A delivery robot's drive wheel and front castor share a rocker, and this part carries that rocker's pivot on the steel base plate; we need 600 a year. From the middle of its footprint on the plate, the 15 mm pivot pin lies crosswise 37 mm up, the rocker measures 50 mm over its bush flanges, and the plate offers M6 threads at 12 mm to each side and 15 mm fore and aft, plus 5 mm dowels 17 mm ahead and behind whose pitch scatters by a few tenths. The robot's weight hangs from the pin, which pulls this part up from the plate with 1,000 N and pushes it sideways with 300 N. Both loads come from the floor, 145 mm below the pin, and half of the upward one comes through the wheel, 77 mm outboard of the part's middle. It works indoors on wet-mopped floors, and must keep the wheel pointing straight.

Two ears joined by a floor do the job, so I fold a U from 5 mm S355. Milling it from solid would waste most of the block.

- Gap between the ears: 50.6, which leaves the rocker 0.6 mm of side play.
- The inside bends are 7.5 in radius. They leave 35.6 mm of flat floor, and the M6 heads span 34.
- If one ear takes all 300 N at 37 mm, that is 11 N m on a 50 x 5 section: 53 MPa.
- The floor is loaded harder. The rocker tilts in the fork with up to 500 N x 77 mm + 300 N x 145 mm = 82 N m, which the ears, 55.6 apart, take as 1,475 N up and down. With its half of the 1,000 N, the outer ear pulls up with 1,975 N, 15.8 outside its screws: 31 N m on 50 x 5, or 150 MPa. Even with the 53 added, that is 203 of the steel's 355.
- Folding can't hold the two pin holes in line, so both ears are reamed 15 H7 together afterwards.
- The rear dowel has a round 5 H7 hole and places the fork. The front one has a slot 6 long and 5.02 wide. It takes up 0.5 mm of pitch error either way and still fixes the direction.

The screw holes are 6.6, so the dowels alone locate it. Zinc plating protects it from mop water.

CAD program (CadQuery, mm):

```python
"""Pivot fork."""

import cadquery as cq

BASE_Z = 100
BASE_T = 8
BASE_TOP = BASE_Z + BASE_T
PIVOT_Z = 145
PIVOT_D = 15
FORK_T, FORK_GAP, FORK_L, FORK_SCREWS, FORK_DOWEL, DOWEL = 5, 50.6, 50, (24, 30), 17, (5, 12)
DOWEL_SLOT = (6, 5.02)  # the fork's front dowel stands in a slot, which takes up the scatter of the dowels' pitch
CLEAR = {3: 3.4, 4: 4.5, 5: 5.5, 6: 6.6, 8: 9}

ear, rise = (FORK_GAP + FORK_T) / 2, PIVOT_Z - BASE_TOP
bend = 1.5 * FORK_T  # inside radius

gap = (
    cq.Workplane("XY", origin=(0, 0, FORK_T))
    .box(FORK_GAP, FORK_L, rise + 17, centered=(True, True, False))
    .edges("|Y and <Z")
    .fillet(bend)
)
fork = (
    cq.Workplane("XY")
    .box(2 * ear + FORK_T, FORK_L, rise + 17, centered=(True, True, False))
    .edges("|Y and <Z")
    .fillet(bend + FORK_T)
    .cut(gap)
    .edges("|X and >Z")
    .fillet(12)
)

pivot = cq.Workplane("YZ").center(0, rise).circle(PIVOT_D / 2).extrude(ear + FORK_T, both=True)
fork = fork.cut(pivot)  # 15 H7, reamed in line

screws = cq.Workplane("XY").rarray(*FORK_SCREWS, 2, 2).circle(CLEAR[6] / 2).extrude(FORK_T)
fork = fork.cut(screws)

rear_dowel = cq.Workplane("XY").center(0, -FORK_DOWEL).circle(DOWEL[0] / 2).extrude(FORK_T)
fork = fork.cut(rear_dowel)  # H7: the rear dowel places the fork

front_dowel = cq.Workplane("XY").center(0, FORK_DOWEL).slot2D(*DOWEL_SLOT, angle=90).extrude(FORK_T)
fork = fork.cut(front_dowel)  # the front dowel sets the wheel's direction

result = fork
```
